Two cross bars carry the core of an oil-filled transformer from below and guide it as it is lowered into its tank. For one bar, measure from the core's centre plane and from the underside of the two steel channels to which it is fixed. The channels reach from 44.5 to 84.5 on each side, with holes for M10 screws at ±68. The lower yoke, 85 thick, is stepped: its middle 34 hangs 10 below them and its middle 53 hangs 5 below. It rests about 500 N on the bar. Pointed pins of 20 diameter stand on the tank's floor at ±102, 85 high, and must be found from 15 mm aside. The floor lies 27 below the channels and must not be touched. The tank's rim is open from -132 to 132, and leads higher up must not scrape on it. The bar lies in hot oil and must insulate.

Laminated pressboard insulates, stands hot oil and is strong enough for a beam, so one routed bar of 258 x 50 x 22 does the job. At 22 thick it stays 5 mm off the floor.

The yoke sits in a notch, 85 wide and 10 deep, which brings it level with the channels. That leaves 12 mm of board. With 250 N at each screw the bending there is about 15 N m, or 12 MPa on a 50 x 12 section.

The screws go up from below. Their 22 mm counterbores are 13 deep, so washer and head stay 1 mm inside the bar and still clamp 9 mm of board.

The pins get 28 mm holes, with 4 mm of play each way, and a 60° cone that opens to 38 mm underneath. A pin's point is caught from up to 18 mm aside. The ends stand 3 mm inside the rim's opening, so that in a crooked descent they touch first and fend the leads off. Holes, cones and outline are all cut from below; only the notch needs a second set-up.

The part in build123d (millimetres):

```python
"""Bearer. Screwed under the lower beams, it carries the bottom yoke in its notch and rides on two guide pins.

z = 0 is the bar's underside; the underside of the beams, which are the steel channels, lies at z = 22.
"""

from build123d import *

CLEAR = {4: 4.5, 6: 6.6, 10: 11, 12: 13.5}  # ISO 273 clearance holes
WASHER = {4: (4.3, 9, 0.8), 6: (6.4, 12, 1.6), 10: (10.5, 20, 2), 12: (13, 24, 2.5)}  # ISO 7089
WASHER_T = {d: sizes[2] for d, sizes in WASHER.items()}
PACKETS = [(90, 34), (80, 53), (70, 66), (60, 75), (45, 85)]  # strip width, and the stack's depth over it
YOKE_H, CORE_T = PACKETS[0][0], PACKETS[-1][1]
BEAM_H = 70
ROD_X = 68
BOARD_T = 22
BEARER_L, BEARER_W = 258, 50  # cross bars under the bottom yoke; their ends fend the leads off the rim as the unit is lowered
BEARER_SINK_D, BEARER_SINK_H = 22, BOARD_T / 2 + WASHER_T[10]  # for their screws' heads
GUIDE_X = 102
GUIDE_HOLE, GUIDE_CONE_D, GUIDE_CONE_ANGLE = 28, 38, 60  # their holes in the bearers: 4 of play each way, found from 18 aside
NOTCH_H = (YOKE_H - BEAM_H) / 2
STANDING = (Align.CENTER, Align.CENTER, Align.MIN)
HANGING = (Align.CENTER, Align.CENTER, Align.MAX)

with BuildPart() as bearer:
    Box(BEARER_L, BEARER_W, BOARD_T, align=STANDING)
    with Locations((0, 0, BOARD_T)):
        Box(CORE_T, BEARER_W, NOTCH_H, align=HANGING, mode=Mode.SUBTRACT)
    with Locations(Rot(180, 0, 0)), GridLocations(2 * ROD_X, 0, 2, 1):
        CounterBoreHole(CLEAR[10] / 2, BEARER_SINK_D / 2, BEARER_SINK_H)
    with Locations(Rot(180, 0, 0)), GridLocations(2 * GUIDE_X, 0, 2, 1):
        CounterSinkHole(GUIDE_HOLE / 2, GUIDE_CONE_D / 2, counter_sink_angle=GUIDE_CONE_ANGLE)

result = bearer.part
```
